Stacked a hundred high, this sheet forms both the magnetic return path and the outer wall of a servo motor's stator, at 2,000,000 sheets a year. About its centre it must grip nine wound teeth, 5.2 mm wide with tips at radius 22.8 mm, one of them at 90°, with slots that end at radius 21.5 mm between them; it must pass four M3 tie screws at (-14.3, 24) mm and its quarter turns, take 3 mm spring pins at (14.3, 24) and (-14.3, -24) mm, and stay clear of 8.5 mm screw heads on a 63 mm circle at 45°, within a 60 mm square. The flux round it is 4.2 µWb per millimetre of stack at 300 Hz.

Alternating flux at 300 Hz asks for thin, insulated electrical steel: 0.5 mm M400-50A with a bonding varnish. At two million sheets a year a progressive die is the obvious tool.

A 55 mm square with its corners cut back lets the screw heads pass and still leaves iron where a round sheet would have none. The narrowest back iron, between a tie hole and the corner of a slot, is 3.4 mm, which gives about 1.3 T.

The pocket floors lie at radius 22.785 mm, 0.015 mm less than the tooth tips. Heated to 190 °C the yoke opens by 0.09 mm on the diameter and drops over the teeth; cold, it grips them. The pocket flanks keep 0.03 mm of play a side so that only the tips are tight. Four 3 mm holes serve as pilots in the die, and two of them take the pins.

CAD program (CadQuery, mm):

```python
"""Yoke lamination."""

import math
import cadquery as cq

FRAME = 55
HALF = FRAME / 2
ARM, RECESS_R, EDGE_R = 18, 4.2, 1.5  # half a flat side; the corner recesses clear the heads of the M5 mounting screws
BOLT_U, BOLT_V = 14.3, 24  # tie screws and stack pins: along a flat side, and out from the axis
M3_CLEAR = 3.4
STACK_PIN_D = 3
SHEET = 0.5
SLOTS = 9
YOKE_R = 21.5
TOOTH_R = 22.8
TOOTH_W = 5.2
TIP_GRIP, FLANK_PLAY = 0.015, 0.03  # a side. Shrink fit: the yoke goes on at 190 C, 0.09 wider, and cold it grips the teeth's tips


def polar(radius, angle):
    return radius * math.cos(math.radians(angle)), radius * math.sin(math.radians(angle))


def turned(points, angle):
    """Points (x, y, ...) turned about the axis."""
    c, s = polar(1, angle)
    return [(x * c - y * s, x * s + y * c, *rest) for x, y, *rest in points]


def around(points, count):
    """Points repeated evenly round the axis."""
    return [p for k in range(count) for p in turned(points, 360 * k / count)]


TIE_HOLES = around([(-BOLT_U, BOLT_V)], 4)
PIN_HOLES = around([(BOLT_U, BOLT_V)], 4)  # pilots of the die; two take the stack pins


def frame_corners():
    """The square with recessed corners."""
    return around([(HALF, ARM, EDGE_R), (ARM, ARM, RECESS_R), (ARM, HALF, EDGE_R)], 4)


def yoke_bore_corners():
    """Nine flats for the coils, each with a pocket for its tooth."""
    flat, pocket = YOKE_R * math.tan(math.pi / SLOTS), TOOTH_W / 2 + FLANK_PLAY
    floor = TOOTH_R - TIP_GRIP
    return around([(pocket, YOKE_R, 0.25), (pocket, floor, 0.25), (-pocket, floor, 0.25), (-pocket, YOKE_R, 0.25), (-flat, YOKE_R, 0.5)], SLOTS)


def outline(corners):
    """Closed outline through corners (x, y, radius), each rounded to its radius."""
    points = [cq.Vector(x, y) for x, y, _ in corners]
    wire = cq.Workplane("XY")
    for k, (_, _, radius) in enumerate(corners):
        corner = points[k]
        back = (points[k - 1] - corner).normalized()
        ahead = (points[(k + 1) % len(points)] - corner).normalized()
        half_angle = back.getAngle(ahead) / 2
        reach = radius / math.tan(half_angle)
        start, end = corner + back * reach, corner + ahead * reach
        middle = corner + (back + ahead).normalized() * (radius / math.sin(half_angle) - radius)
        wire = wire.lineTo(start.x, start.y) if k else wire.moveTo(start.x, start.y)
        wire = wire.threePointArc((middle.x, middle.y), (end.x, end.y))
    return wire.close()


opening = outline(yoke_bore_corners()).extrude(SHEET)

result = (
    outline(frame_corners())
    .extrude(SHEET)
    .cut(opening)
    .faces(">Z")
    .workplane(origin=(0, 0, 0))
    .pushPoints(TIE_HOLES)
    .hole(M3_CLEAR)
    .pushPoints(PIN_HOLES)
    .hole(STACK_PIN_D)
)
```
